The roll and tilt axes of a camera gimbal share one direct-drive motor unit. We need its housing: 60 a year.

Measure along the axis from the stator's middle, plus towards the output. The stator is 70 across and 14 long, with windings 66 across that stand 5 mm out at each end. The output bearing, 25 x 37 x 7, lies from 13 to 20 and is pushed outwards by a 40 N spring. A separate cover closes the rear at -13, with a 70 mm spigot 2 mm long.

The unit sits between two plates whose inner faces are at -15 and 15. Four M3 bolts run through both on a 39.5 mm radius, at 45 degrees to the arm. The front plate has a 42.2 mm hole.

At 3 g the bearing takes 1.2 kN sideways. The windings give off up to 32 W. One 2.5 mm lead comes out at the side, in a grommet for a 5 mm hole.

Rotor and stator must run concentric, so the stator's bore and the bearing seat are turned in one chucking. I use 6061-T6 bar, which also carries off the windings' 32 W. The outside is milled and the finish is anodised, with the seats masked.

The stator is bonded into a 70.05 mm bore and stops on a 1 mm shoulder. Beyond it, the bore is 68 mm and the floor lies at 13, which leaves the windings 1 mm all round. The body is 75 mm across, a wall of about 2.5 mm.

The bearing seat is 36.99 mm for a light press. A lip with a 33 mm opening holds the outer ring against the spring. A 42 mm boss round it enters the front plate, so the plate locates on the axis and not on its bolts.

Four ears of 4 mm radius carry the through bolts outside the stator. The 5 mm lead hole is at -9.5, level with the rear windings.

CAD program (CadQuery, mm):

```python
"""Motor housing."""

import math

import cadquery as cq

M3_CLEAR = 3.4
SEAT_FIT = 0.01
HALF = 15  # from the stator's middle to each plate
STATOR_D = 70
STATOR_STACK = 14
UNIT_D = 75
UNIT_BOSS_D = 42
UNIT_FLOOR = 13
UNIT_BOLTS = 39.5
UNIT_EAR = 4
FRONT_BEARING = (25, 37, 7)


def half_section(profile):
    """The sketch that a round piece is revolved from: (radius, z) points."""
    return cq.Workplane("XZ").polyline(profile).close()


def unit_outline(height):
    """Round the motor unit, with an ear for each of its bolts."""

    def beside_ear(edge):
        c = edge.Center()
        return abs(math.hypot(c.x, c.y) - UNIT_D / 2) < 0.01 and min(abs(c.x), abs(c.y)) > 1

    ears = cq.Workplane("XY").polarArray(UNIT_BOLTS, 45, 360, 4).circle(UNIT_EAR).extrude(height)
    return (
        cq.Workplane("XY")
        .circle(UNIT_D / 2)
        .extrude(height)
        .union(ears)
        .edges("|Z")
        .filter(beside_ear)
        .fillet(5.5)
    )


FRONT_SEAT = UNIT_FLOOR + FRONT_BEARING[2]
FRONT_BORE = (FRONT_BEARING[1] - SEAT_FIT) / 2
UNIT_BORE_PROFILE = [
    (STATOR_D / 2 + 0.35, -UNIT_FLOOR), (STATOR_D / 2 + 0.025, -UNIT_FLOOR + 0.6), (STATOR_D / 2 + 0.025, STATOR_STACK / 2),
    (STATOR_D / 2 - 1, STATOR_STACK / 2), (STATOR_D / 2 - 1, UNIT_FLOOR), (FRONT_BORE + 0.4, UNIT_FLOOR), (FRONT_BORE, UNIT_FLOOR + 0.4),
    (FRONT_BORE, FRONT_SEAT), (16.5, FRONT_SEAT), (16.5, FRONT_SEAT + 1.2)]
UNIT_BOSS_PROFILE = [(UNIT_BOSS_D / 2 - 0.5, FRONT_SEAT + 1.2), (UNIT_BOSS_D / 2, FRONT_SEAT + 0.7), (UNIT_BOSS_D / 2, HALF)]
UNIT_LEAD_HOLE, UNIT_LEAD_Z = 5, -9.5

boss = half_section([(0, HALF), (0, FRONT_SEAT + 1.2)] + UNIT_BOSS_PROFILE).revolve(360, (0, 0), (0, 1))
bore = half_section([(0, -UNIT_FLOOR)] + UNIT_BORE_PROFILE + [(0, FRONT_SEAT + 1.2)]).revolve(360, (0, 0), (0, 1))
bolt_holes = (
    cq.Workplane("XY")
    .polarArray(UNIT_BOLTS, 45, 360, 4)
    .circle(M3_CLEAR / 2)
    .extrude(2 * HALF, both=True)
)
lead_hole = (
    cq.Workplane("YZ", origin=(UNIT_D / 2, 0, UNIT_LEAD_Z))
    .circle(UNIT_LEAD_HOLE / 2)
    .extrude(5, both=True)
)

housing = (
    unit_outline(UNIT_FLOOR + HALF)
    .translate((0, 0, -UNIT_FLOOR))
    .union(boss)
    .cut(bore)
    .cut(bolt_holes)
    .cut(lead_hole)
)

result = housing
```
